- Carries the gripper of a small press loading robot and turns it by 110 degrees each way. A 6 mm vacuum hose passes down its middle.
- Datum: the tool face, z = 0, z up.
- Tool side: ISO 9409-1-40-4-M6 (50 mm outside, 25 mm recess, four M6 on a 40 mm circle, 6 mm pin hole).
- Two ball bearings 20 x 32 x 7, with inner rings at z = 12 to 19 and 49 to 56. The inner ring's land is 23.8 mm across. The lower housing's 32 mm bore opens at z = 9.
- Screw heads on a 48 mm circle hang down to z = 6.8.
- Between the bearings sits a belt pulley, 20 mm bore, with a 6 x 6 x 20 key.
- A lock nut M20 x 1, 5 mm high, clamps the stack from z = 57.
- Load: 28 N m of torque, 880 N of belt pull, 27 N m of tilt.
- Oil mist; 300 a year.

One turned piece of C45 keeps flange, recess and bearing seats on one axis. Steel also suits the fine thread and the keyway.

The flange is 6 mm thick, which leaves 0.8 mm under the screw heads. Above it a 31 mm neck enters the 32 mm housing bore and narrows the way in for dirt. A 23.5 mm shoulder then bears on the lower bearing's inner ring only.

The journal is 20 mm all the way up, so bearings, spacers and pulley slide on from the top and the nut clamps them solid. A short groove separates journal and thread.

A 10 mm bore passes the hose. In the plain section 28 N m gives about 19 MPa of shear. The keyway is the thin place: 3.5 mm deep, it leaves 1.5 mm to the bore. I accept that because the clamped stack shares the torque with the key.

The keyway is milled, the flange drilled and tapped, and its pin hole reamed to 6 H7, which is 6.000 to 6.012 mm. The model draws that hole at 6.006 mm, the middle; an easy slip fit of 6.02 mm would be 0.008 mm over the upper limit. A usual m6 pin can measure 6.012 mm and jam in it, so I ask the designer of the plate that bolts on here for a pin of 6 h6, 5.992 to 6.000 mm. The steel stays bright, and a film of oil keeps rust off.

The model, in CadQuery:

```python
"""Wrist spindle."""

import cadquery as cq

SADDLE_Z = 1221
SADDLE_T = 12
ARM_Z = SADDLE_Z + SADDLE_T
ARM_WALL = 3
WRIST_BEARING = (20, 32, 7)  # 6804
FLANGE_D, FLANGE_T, FLANGE_Z, TOOL_PCD, TOOL_PILOT, RECESS_H = 50, 6, 1224, 40, 25, 4  # ISO 9409-1-40-4-M6: 50 h8 outside, 25 H7 recess, 6 H7 pin hole
SPINDLE_BORE = 10
SPINDLE_NECK = 31
SPINDLE_SHOULDER = 23.5
SPINDLE_THREAD_Z, SPINDLE_TOP, KEY_W, KEY_Z, KEY_L = 1280, 1287, 6, 1248, 20
PIN_HOLE_FIT = 6.006  # the middle of 6 H7, 6.000 to 6.012
LEAD_IN = 0.5


def turned(profile):
    """Revolves the outline (diameter, z) about z."""
    points = [(d / 2, z) for d, z in profile]
    return cq.Workplane("XZ").polyline(points).close().revolve(360, (0, 0), (0, 1))


SPINDLE_SEAT, SPINDLE_END, SPINDLE_RELIEF = ARM_Z + ARM_WALL - FLANGE_Z, SPINDLE_TOP - FLANGE_Z, SPINDLE_THREAD_Z - FLANGE_Z
FLANGE_FIT = FLANGE_D - 0.02
RECESS_FIT = TOOL_PILOT + 0.01
KEYWAY_DEPTH = 3.5
THREAD_ROOT = 18.4

c, d = LEAD_IN, WRIST_BEARING[0]
spindle = turned([
    (SPINDLE_BORE, RECESS_H), (RECESS_FIT, RECESS_H), (RECESS_FIT, c), (RECESS_FIT + 2 * c, 0), (FLANGE_FIT, 0), (FLANGE_FIT, FLANGE_T), (SPINDLE_NECK, FLANGE_T),
    (SPINDLE_NECK, SPINDLE_SEAT - 1), (SPINDLE_SHOULDER, SPINDLE_SEAT - 1), (SPINDLE_SHOULDER, SPINDLE_SEAT), (d, SPINDLE_SEAT),
    (d, SPINDLE_RELIEF - 1), (THREAD_ROOT, SPINDLE_RELIEF - 1), (THREAD_ROOT, SPINDLE_RELIEF + 1), (d, SPINDLE_RELIEF + 1),
    (d, SPINDLE_END - 0.8), (d - 1.6, SPINDLE_END), (SPINDLE_BORE, SPINDLE_END),
])  # M20 x 1 at the top

keyway = (
    cq.Workplane("YZ", origin=(d / 2 - KEYWAY_DEPTH, 0, KEY_Z - FLANGE_Z + KEY_L / 2))
    .rect(KEY_W, KEY_L)
    .extrude(5)
    .edges("|X")
    .fillet(KEY_W / 2 - 0.01)
)  # 6 P9
spindle = spindle.cut(keyway)

spindle = (
    spindle.copyWorkplane(cq.Workplane("XY", origin=(0, 0, FLANGE_T)))
    .polarArray(TOOL_PCD / 2, 45, 360, 4)
    .hole(6, FLANGE_T)
    .pushPoints([(TOOL_PCD / 2, 0)])
    .hole(PIN_HOLE_FIT, FLANGE_T)  # reamed
)

result = spindle
```
